A floor squeegee has a rubber blade on the hollow side of a curved bar, and this part presses the blade evenly against the bar. Measured from the bar's centre of curvature and from the floor, the blade's free face lies at a radius of 687 mm, spans 16.2 degrees to each side and reaches from the floor to z 36, while the bar behind it starts at z 16; M4 screws at z 26, at 3, 9 and 15 degrees to each side, go through into the bar. At 13.4 degrees on the left the corner of a neighbouring plate stands at radius 685.6, so there is little room. The bar hangs on two upright pins, which have 0.47 mm of play to each side in guides that reach from z 42 to 69. The blade drags over wet, gritty floors with detergent and is replaced when worn. The yearly need is 1,500.

The neighbouring corner leaves 1.4 mm in front of the rubber, which rules out a stiff bar. A strip of 1 mm stainless 304 leaves about 0.4 mm free and doesn't rust.

That gap is less than the bar's play. When the floor drags the blade toward the plate, the pins tilt in their guides, and the strip's lower edge moves by 0.47 + 25 × 0.94/27 = 1.3 mm: it would strike the corner. So the plate's designer is asked to cut the plate's edge back by 1.1 mm, which puts its corner at radius 684.5 and leaves the strip 1.5 mm.

Thin strip also saves forming. Pulled to a radius of 686 mm, its surface strains by 0.5/686 = 0.07%, or about 146 MPa, below the steel's yield. It can be laser-cut flat, and the screws draw it to the curve.

It is 18 mm high, from z 17 to 35, and so lies wholly over the bar: every part of it presses rubber against metal, and the blade below stays free to bend. Six 4.5 mm holes sit 72 mm apart along the strip. The last ones are 14 mm from the ends, which keeps the blade's corners down.

The part in build123d (millimetres):

```python
"""Front clamp."""

import math
from build123d import *

SQUEEGEE_R = 700
SQUEEGEE_L = 396
SQUEEGEE_BAR = 20
SQUEEGEE_Z = 26
BLADE_T = 3
STRIP_T = 1
STRIP_H = 18
STRIP_HOLE = 4.5
BLADE_SCREWS = (-15, -9, -3, 3, 9, 15)
SUB = Mode.SUBTRACT


def rod(d, start, end, end_d=None):
    """A cylinder or cone between two points."""
    way = Vector(end) - Vector(start)
    if end_d is None:
        return Solid.make_cylinder(d / 2, way.length, Plane(start, z_dir=way))
    return Solid.make_cone(d / 2, end_d / 2, way.length, Plane(start, z_dir=way))


def polar(r, angle, centre=(0, 0)):
    return centre[0] + r * math.cos(math.radians(angle)), centre[1] + r * math.sin(math.radians(angle))


SQUEEGEE_HALF = math.degrees(SQUEEGEE_L / 2 / SQUEEGEE_R)
BLADE_R = (SQUEEGEE_R - SQUEEGEE_BAR / 2 - BLADE_T, SQUEEGEE_R + SQUEEGEE_BAR / 2)
CLAMP_R = (BLADE_R[0] - STRIP_T, BLADE_R[1] + BLADE_T)


def radial(angle, r, z=SQUEEGEE_Z):
    return (*polar(r, angle), z)


r = CLAMP_R[0]
t = STRIP_T
low = SQUEEGEE_Z - STRIP_H / 2
high = SQUEEGEE_Z + STRIP_H / 2
hole = STRIP_HOLE

with BuildPart() as strip:
    with BuildSketch(Plane.XZ.rotated((0, 0, -SQUEEGEE_HALF))):
        with Locations((r + t / 2, (low + high) / 2)):
            Rectangle(t, high - low)
    revolve(axis=Axis.Z, revolution_arc=2 * SQUEEGEE_HALF)
    add([rod(hole, radial(a, r - 1), radial(a, r + t + 1)) for a in BLADE_SCREWS], mode=SUB)

result = strip.part
```
